This piece holds a homogenizer's stator tube on the nose of the drive, and the user screws it off by hand for cleaning. Depths are from the seating face downward.

- Nose: 21.6 mm face, 19.17 mm register 2.5 mm long, M19 x 2 thread from 5.5 to 12.5.
- Spinning inside: an 11 mm nut down to 22.8, then a 4.9 mm bush down to 27.8, on a 3.2 mm shaft.
- Tube: 5.00 mm outside, 4.00 mm bore, upper end at 31, lower end at 91. It must be in line with the register, and no liquid may creep in around it.

The rotor, up to 3.94 mm across, is threaded blind through this piece into the tube. A sample tube may push the tip sideways with 3 N. Below 41 keep it slim, for 9 mm tubes. It meets samples, ethanol and 121 °C steam; 3,000 a year.

Alignment and cleaning shape this piece. It is turned from 316L, with the face, 19.2 mm register, thread, funnel and bore cut in one chucking.

Inside, a 16 mm room clears the nut. Below it a funnel at 30 degrees a side passes round the bush and leads the rotor, unseen, into a 4 mm bore flush with the tube's. There is no step for the tip to catch on.

The tube sits 10 mm deep, two of its diameters, against a shoulder. Its upper 2 mm is pressed into a bore of 4.99 mm; below that the seat is 5.02 mm. With that 0.02 mm of play it could still lean about 0.07 mm at its far end. The adapter's own 4 mm bore is only 1.6 mm long, too short to hold a mandrel straight. So the tube is laser welded on a mandrel that seats on the face and in the register, and runs down through both bores. The seat carries the 3 N push, and the light seam only seals the mouth. With 5.02 mm all the way up, the seat's upper end is open to the bore: liquid can creep in where the tube meets the shoulder, and the 0.01 mm gap round the tube ends blind at the seam. The pressed end shuts that gap, and a 0.5 mm taper leads the tube into it. The press narrows the tube's bore there by about 0.01 mm, so the mandrel is ground to 3.98 mm; the 3.94 mm rotor still passes.

Outside it is 21.5 mm, which leaves 1.25 mm of wall over the thread. The last 13.5 mm tapers to 5.6 mm, so the adapter ends at 41 mm and doesn't crowd a narrow sample tube. The piece is passivated after welding.

The part in build123d (millimetres):

```python
"""Adapter. z = 0 is its lower end, and the seating face is at z = 41. A funnel leads the rotor into a bore that is flush with the tube's; the tube sits two diameters deep, against a shoulder, with its upper end pressed tight."""

import math
from build123d import *

NOSE_M = 19
REGISTER_D = 19.2
REGISTER_L = 2.5
ADAPTER_D, ADAPTER_L, ADAPTER_CONE, ADAPTER_TIP = 21.5, 41, 13.5, 5.6
ADAPTER_THREAD, ADAPTER_BORE, ADAPTER_DEPTH, FUNNEL = 16, 16, 19, 30
TUBE_D = 5
TUBE_BORE = 4
TUBE_SEAT = 10
TUBE_PLAY = 0.02
TUBE_PRESS, TUBE_PRESS_L, TUBE_LEAD = 0.01, 2, 0.5  # the seat's tight upper end keeps liquid out; a taper leads the tube into it


def tan(degrees):
    return math.tan(math.radians(degrees))


def turned(outline):
    """A solid of revolution about z from (r, z) corners."""
    with BuildPart() as solid:
        with BuildSketch(Plane.XZ):
            Polygon(*[(-r, z) for r, z in outline], align=None)
        revolve(axis=Axis.Z)
    return solid.part


r, register, m, room, bore, seat, tight = (d / 2 for d in (ADAPTER_D, REGISTER_D, NOSE_M, ADAPTER_BORE, TUBE_BORE, TUBE_D + TUBE_PLAY, TUBE_D - TUBE_PRESS))
depths = [(r, 0), (register, 0), (register, REGISTER_L + 1), (m, REGISTER_L + 1), (m, ADAPTER_THREAD), (room, ADAPTER_THREAD), (room, ADAPTER_DEPTH),
          (bore, ADAPTER_DEPTH + (room - bore) / tan(FUNNEL))]

result = turned([(bore, TUBE_SEAT), (tight, TUBE_SEAT), (tight, TUBE_SEAT - TUBE_PRESS_L), (seat, TUBE_SEAT - TUBE_PRESS_L - TUBE_LEAD), (seat, 0), (ADAPTER_TIP / 2, 0), (r, ADAPTER_CONE), *((x, ADAPTER_L - deep) for x, deep in depths)])
```
